Our centrifuge's lid turns through 72° on two hinges. This is the fixed half of one hinge; left and right should be identical, which makes 6,000 a year.

Measure from the axis of the 5 mm hinge pin, at the hinge's middle. The housing's rear flange is a 1.5 mm sheet whose inner face stands 4.9 mm behind the axis. M5 screws come through it from outside, 10 mm either side of the middle and 19 mm below the axis. Nobody can hold a nut inside when the lid is fitted. The lid's half has one knuckle in the middle, 25 mm wide and 9.8 mm across. The deck's opening is 56 mm wide, and a gutter begins 28 mm below the axis.

The lid's strut lifts off-centre, so the nearer hinge is pulled upward with 150 x 276 / 240 = 173 N. Spills and ethanol reach the hinge.

At 6,000 a year a stamped leaf with rolled knuckles is cheap, and nothing has to be welded or bored. It is 2.28 mm DC01, zinc-plated against spills.

The leaf stands upright against the housing's flange, and its top is curled three quarters round the pin, with a 5.2 mm bore for the 5 mm pin. A gap of 25.8 mm in the middle takes the lid's knuckle with 0.4 mm on each side. Two knuckles of 11.1 mm remain, so the pin is held on both sides of the load.

The pull acts 3.7 mm from the middle of the sheet. Where the curls begin, that bends 22.2 mm of width: 173 x 3.7 / (22.2 x 2.28² / 6) = 33 MPa, under a quarter of DC01's yield, which is at least 140 MPa.

Two clinch nuts are pressed into 6.4 mm holes, so the lid is mounted entirely from outside. They decide the steel: common steel clinch nuts are meant for 150 HB at most, and DC01 has about 120 HB at most. S355 would be stronger, but sheet this thin has a tensile strength of 510 MPa or more, which is about 150 HB and up. A nut might spin in it, and can't be reached. The leaf is 48 mm wide and ends 27 mm below the pin, just above the gutter. It is symmetrical and fits either side.

CAD program (OpenSCAD, mm):

```openscad
// Body leaf, of DC01: clinch nuts need a soft sheet.

$fn = 96;

LEAF = 2.28;
CLINCH_M5 = 6.4;  // hole of an M5 clinch nut
HINGE_WIDTH = 48;
KNUCKLE = 25;
CURL_R = 2.6;
HINGE_Z = 247;
HINGE_SCREW_Z = 228;
HINGE_PITCH = 20;

x = CURL_R + LEAF / 2;
low = HINGE_SCREW_Z - 8 - HINGE_Z;

// Three quarters of a curl about the hinge pin, which starts upright on the +x side of it.
module knuckle() {
    outer = CURL_R + LEAF;
    difference() {
        circle(r = outer);
        circle(r = CURL_R);
        translate([0, -outer - 1]) square(outer + 1);
    }
}

difference() {
    rotate([90, 0, 0])
        linear_extrude(height = HINGE_WIDTH, center = true)
            union() {
                knuckle();
                translate([CURL_R, low]) square([LEAF, -low]);
            }

    cube([20, KNUCKLE + 0.8, 16], center = true);

    for (s = [-1, 1])
        translate([x, s * HINGE_PITCH / 2, HINGE_SCREW_Z - HINGE_Z])
            rotate([0, 90, 0])
                cylinder(d = CLINCH_M5, h = 2 * LEAF, center = true);
}
```
